Three parallel rods of a guided air cylinder end in one moving plate, and the user's tool bolts to its front. Design that plate. Origin: centre of the tool face; x across, z up, depth rearward.

- Guide rods at x ±32: 16 mm, with flats 13 mm apart over the last 2.5 mm, tapped M8. Their ends lie at depth 7.
- Piston rod at x 0: 12 mm, with flats 10 mm apart, tapped M6. Its end lies at depth 6.5. It must be able to settle slightly sideways before it is tightened.
- Tightening: 15 N m on M8, 8.6 N m on M6. The plate itself must keep the rods from turning.
- Tool: M6 at x ±39, z ±13; 4 mm dowels at x ±17, z 0. Nothing stands above the face.
- Loads: 5 kg across, 1.55 N m about the middle, 1.6 kN along.
- Room: 93 x 42 mm, the outline of the body behind, and 12 mm deep. The body may stand on a table that runs on under the plate.
- 3,000 a year.

Sunk screw heads and sunk rod ends leave little metal between them, and that settles the material. The plate is 91 x 38 x 9 mm. Low-head screws sit in counterbores 5.5 mm deep for the M8 and 4.2 mm for the M6, so webs of 1.5 and 2.3 mm remain. The M6 pulls about 7.2 kN on 44 mm² under its head, or 160 MPa, which S235 takes.

Pockets in the back, 2 and 2.5 mm deep, grip the rods by their flats and so take the tightening torque. The guide pockets are close, with 0.1 mm of play on the rod's diameter and 0.2 mm across the flats. The middle one has 0.3 mm of play, so the piston rod finds its own line.

The plate is milled from flat bar in two set-ups, back and front, then nickel plated. The pockets' 3 mm corner radii suit an ordinary end mill. The M6 tool holes go right through, and the dowel holes are 6 mm deep.

CAD program (FreeCAD, mm):

```python
"""End plate. The tool face is z = 0, and the plate lies below it. The brief's z, the height, runs along y here."""

import math
import FreeCAD as App
import Part
from FreeCAD import Vector

GUIDE_X = 32
PLATE_W, PLATE_H, PLATE_T = 91, 38, 9
EDGE = 0.3  # lead-in and edge break
POINT_ANGLE = 140  # carbide drills
SLIP = 0.1  # play of a guide rod's end in its pocket, before plating
M6 = (6, 1, 5)
M6_CLEAR = 6.6
M8_CLEAR = 9
PIN_X, PIN_D, PIN_DEPTH = 17, 4, 6  # H7 locating holes for ISO 8734 dowels
PIN_DRILL = (3.8, 6.6)  # diameter and depth before reaming
PLATE_CORNER_R = 0.6
TOOL_X, TOOL_Z = 39, 13  # M6 holes for the tool
GUIDE_SINK, CENTRE_SINK = (14, 5.5), (11, 4.2)  # counterbores: diameter and depth
GUIDE_POCKET, CENTRE_POCKET, POCKET_R = 2, 2.5, 3  # in the plate's back: they locate the rods, and hold them by their flats against the screws' torque
FLAT_PLAY, CENTRE_PLAY = 0.2, 0.3  # across a guide rod's flats, and round the piston rod, which finds its own line
GUIDE_D, ROD_D = 16, 12
GUIDE_FLATS, ROD_FLATS = (13, GUIDE_POCKET + 0.5), (10, CENTRE_POCKET + 6.5)  # across, and long; the piston rod's flats also hold it while the piston is bolted to its far end
SIDES = (-1, 1)
TOOL_HOLES = [Vector(s * TOOL_X, t * TOOL_Z, 0) for s, t in ((-1, -1), (-1, 1), (1, 1), (1, -1))]
PLATE_PINS = [Vector(s * PIN_X, 0, 0) for s in SIDES]
PLATE_GUIDES = [Vector(s * GUIDE_X, 0, 0) for s in SIDES]
PLATE_POCKETS = {  # places, outline, depth
    "guide rod": (PLATE_GUIDES, (GUIDE_D + SLIP, GUIDE_FLATS[0] + FLAT_PLAY, POCKET_R), GUIDE_POCKET),
    "piston rod": ([Vector(0, 0, 0)], (ROD_D + CENTRE_PLAY, ROD_FLATS[0] + CENTRE_PLAY, POCKET_R), CENTRE_POCKET),
}


def point_length(d):
    return d / 2 / math.tan(math.radians(POINT_ANGLE / 2))


def bored(d, depth, lead=0.0):
    """A flat-bottomed hole, with a lead-in where it starts."""
    hole = Part.makeCylinder(d / 2, depth, Vector(0, 0, -depth))
    if lead:
        hole = hole.fuse(Part.makeCone(d / 2, d / 2 + lead, lead, Vector(0, 0, -lead)))
    return hole


def drilled(d, depth):
    """A blind hole that ends in the drill's point."""
    point = point_length(d)
    return bored(d, depth).fuse(Part.makeCone(0, d / 2, point, Vector(0, 0, -depth - point)))


def locating_hole():
    return drilled(*PIN_DRILL).fuse(bored(PIN_D, PIN_DEPTH, EDGE))


def rounded_block(w, h, r, height):
    """A block that stands on the plate's back, with its upright edges rounded."""
    block = Part.makeBox(w, h, height, Vector(-w / 2, -h / 2, -PLATE_T))
    upright = [e for e in block.Edges if abs(e.Vertexes[0].Z - e.Vertexes[1].Z) > height / 2]
    return block.makeFillet(r, upright)


plate = rounded_block(PLATE_W, PLATE_H, PLATE_CORNER_R, PLATE_T)
rims = [e for e in plate.Edges if abs(e.CenterOfMass.z + PLATE_T / 2) > PLATE_T / 2 - 0.01]
plate = plate.makeChamfer(EDGE, rims)

for place in TOOL_HOLES:
    plate = plate.cut(bored(M6[0], PLATE_T, EDGE).translated(place))
for place in PLATE_PINS:
    plate = plate.cut(locating_hole().translated(place))
for place in PLATE_GUIDES:
    plate = plate.cut(bored(M8_CLEAR, PLATE_T).translated(place))
    plate = plate.cut(bored(*GUIDE_SINK, EDGE).translated(place))
plate = plate.cut(bored(M6_CLEAR, PLATE_T))
plate = plate.cut(bored(*CENTRE_SINK, EDGE))
for places, outline, depth in PLATE_POCKETS.values():
    for place in places:
        plate = plate.cut(rounded_block(*outline, depth).translated(place))
plate = plate.removeSplitter()

# the mouths of the holes and pockets in the plate's back
mouths = [
    e for e in plate.Edges
    if abs(e.CenterOfMass.z + PLATE_T) < 0.01
    and abs(e.CenterOfMass.x) < PLATE_W / 2 - 1
    and abs(e.CenterOfMass.y) < PLATE_H / 2 - 1
]
plate = plate.makeChamfer(EDGE, mouths)

result = plate
Part.show(result)
```
